An instrument arm on a drill rig pivots in a thin upright socket, 40 mm outside, 34 mm bore and 112 mm tall, welded to a steel deck. Someone leaning on the instrument puts 444 N m on the socket's foot, so it needs a housing round it, closed by a 6 mm lid just below the socket's top. From the axis of a 73 mm leg cylinder that rises through the same spot, the socket is 27 mm forward and 65 mm inboard. The deck ends 60 mm forward, 68 mm outboard and 104 mm inboard; a moving carriage passes 74 mm behind. Screws from outside, in nuts welded to the housing, steady the cylinder on its centrelines: one M12 from outboard, 52 mm up, and two M8 from the front, 22 and 88 mm up. Outdoors, 40 a year.

On its own the socket has a modulus of about 3,000 mm³ and would see 148 MPa at its weld each time someone leans on the arm. A housing that encloses both socket and cylinder is far stiffer for little weight.

A length of 120 × 150 × 5 mm hollow section does this in one piece. Its modulus is about 101,000 mm³ the weaker way, so 444 N m gives 4 MPa. Its centre lies 7 mm behind the cylinder and 20 mm inboard, which keeps it on the deck and 7 mm clear of the carriage. That leaves only 1 mm between the socket and the front wall, where a 3 mm fillet round the socket's foot would foul the block by 2 mm. So the socket is welded to the deck first, with a fillet that stops short of the 25 mm facing the front wall. The other 100 mm is enough: the lid holds the socket 107 mm above the deck, so 444 N m pushes its foot sideways with 4.1 kN, and a throat of 2.1 mm sees about 20 MPa.

It is sawn to 104 mm. With the 6 mm lid on top, the socket still stands 2 mm proud for its weld.

The outboard wall has one 13 mm hole and the front wall two of 9 mm, in line with the cylinder, to pass the steadying screws. S355 welds to the deck, and the block is zinc plated.

The model, in CadQuery:

```python
"""Arm block.

The origin is the middle of the block's foot, on the deck; x points back, y inboard and z up.
From a datum elsewhere on the rig, the cylinder's axis stands at (-LEG_X, -LEG_Y) and the block's middle at BLOCK_AT;
only the offset between the two counts here.
"""

import cadquery as cq

LEG_X = 180
LEG_Y = 320
BLOCK, BLOCK_AT, BLOCK_H = (120, 150, 5), (-173, -300), 104  # the front wall clears the socket by 1, so the socket's foot has no weld there
JAM_SCREW_Z = (22, 88)


def box_tube(section, length):
    """A hollow section along z."""
    w, h, wall = section
    outer = cq.Workplane("XY").rect(w, h).extrude(length).edges("|Z").fillet(1.5 * wall)
    inner = cq.Workplane("XY").rect(w - 2 * wall, h - 2 * wall).extrude(length).edges("|Z").fillet(0.5 * wall)
    return outer.cut(inner)


leg_hole = (
    cq.Workplane("XZ")
    .center(-LEG_X - BLOCK_AT[0], BLOCK_H / 2)
    .circle(13 / 2)
    .extrude(BLOCK[1])
)
jam_screw_holes = (
    cq.Workplane("YZ")
    .pushPoints([(-LEG_Y - BLOCK_AT[1], z) for z in JAM_SCREW_Z])
    .circle(9 / 2)
    .extrude(-BLOCK[0])
)

result = box_tube(BLOCK, BLOCK_H).cut(leg_hole).cut(jam_screw_holes)
```
